The high-current units of an 88.8 V drone need a carrier that slides out rearward for service. They weigh about 1 kg together and see 3 g.

Datum: rear face of the frame, centre line; x forward, in mm.

- Guides: two grooves 4.3 high, their bottoms 190.6 apart, each 7.3 deep, ending at x = 250.5.
- M4 screws (x; y): 118; −30 and 40. 30 and 134; −66. 39 and 95; 70. 24 and 66; −32. 14 and 76; −6. 24 and 66; 26.
- M6 insulator studs: x = 173 and 223, y = ±25.
- Two 9 mm battery leads rise past the carrier at x = 9.5, y = ±78.

It must not conduct. We build 40 drones a year, with one carrier in each.

Birch plywood insulates, is light, and can be laser-cut with all its holes in one go. At 4 mm it has 0.3 mm of play in the grooves. Three times 1 kg is only 29 N over a 176 mm span, so stiffness is no concern.

The outline is 250 x 190 mm with 3 mm corners. That leaves 0.3 mm at each side, so the deck slides without jamming, and nearly 7 mm of each edge stays in its groove.

Two notches, 14 mm wide and about 20 mm deep, open to the rear edge. The 9 mm leads lie in them and needn't be threaded through a hole. Outside each notch, 10 mm of wood remains for the groove to hold.

Unit screws get 4.5 mm holes and the insulators' studs 6.6 mm, enough clearance for the spread of bought feet.

CAD program (CadQuery, mm):

```python
"""Power deck. It slides out into the payload bay with its leads on; the packs' leads rise through its two notches.
The frame's rear face, from which the brief counts x, lies at x = 417 here; z = 0 is the middle of the deck's thickness."""

import math
import cadquery as cq

PLY4 = 4
PLY6 = 6
FRONT_FRAME = (420, PLY6)  # x, thick; the packs and the power deck slide through it
PACK = (237, 116, 173)
PACK_SOCKET = (20, 130, 13)
POWER_DECK = (250, 190)
CONTACTOR_AT = (535, 5)
FUSE_AT = (499, -66)
MONITOR_AT = (484, 70)
BUS_X = (590, 640)
SMALL_FUSE_AT, RESISTOR_AT, RELAY_AT = (462, -32), (462, -6), (462, 26)  # precharge


def sin(a):
    return math.sin(math.radians(a))


def cos(a):
    return math.cos(math.radians(a))


def about(centre, offsets):
    return [(centre[0] + x, centre[1] + y) for x, y in offsets]


def circle_of(d, count, start=45):
    return [(d / 2 * cos(start + 360 * k / count), d / 2 * sin(start + 360 * k / count)) for k in range(count)]


def rear_of(frame):
    x, thick = frame
    return x - thick / 2


# the units on the power deck: at, turn, pitch (how far apart the screws are)
POWER_UNITS = {"Contactor": (CONTACTOR_AT, 90, 70), "Main fuse": (FUSE_AT, 0, 104),
               "Power monitor": (MONITOR_AT, 0, 56), "Precharge fuse": (SMALL_FUSE_AT, 0, 42),
               "Precharge resistor": (RESISTOR_AT, 0, 62), "Precharge relay": (RELAY_AT, 0, 42)}
POWER_SCREWS = [place for at, turn, pitch in POWER_UNITS.values() for place in about(at, circle_of(pitch, 2, turn))]
INSULATORS = [(x, y) for x in BUS_X for y in (-25, 25)]

notches = (
    cq.Workplane("XY")
    .pushPoints([(rear_of(FRONT_FRAME), way * (PACK[1] / 2 + PACK_SOCKET[0])) for way in (-1, 1)])
    .box(40, 14, 2 * PLY4)
    .edges("|Z")
    .fillet(5)
)

result = (
    cq.Workplane("XY")
    .box(*POWER_DECK, PLY4)
    .edges("|Z")
    .fillet(3)
    .translate((rear_of(FRONT_FRAME) + 0.2 + POWER_DECK[0] / 2, 0, 0))
    .cut(notches)
    .faces(">Z")
    .workplane(origin=(0, 0, 0))
    .pushPoints(POWER_SCREWS)
    .hole(4.5)
    .pushPoints(INSULATORS)
    .hole(6.6)
)
```
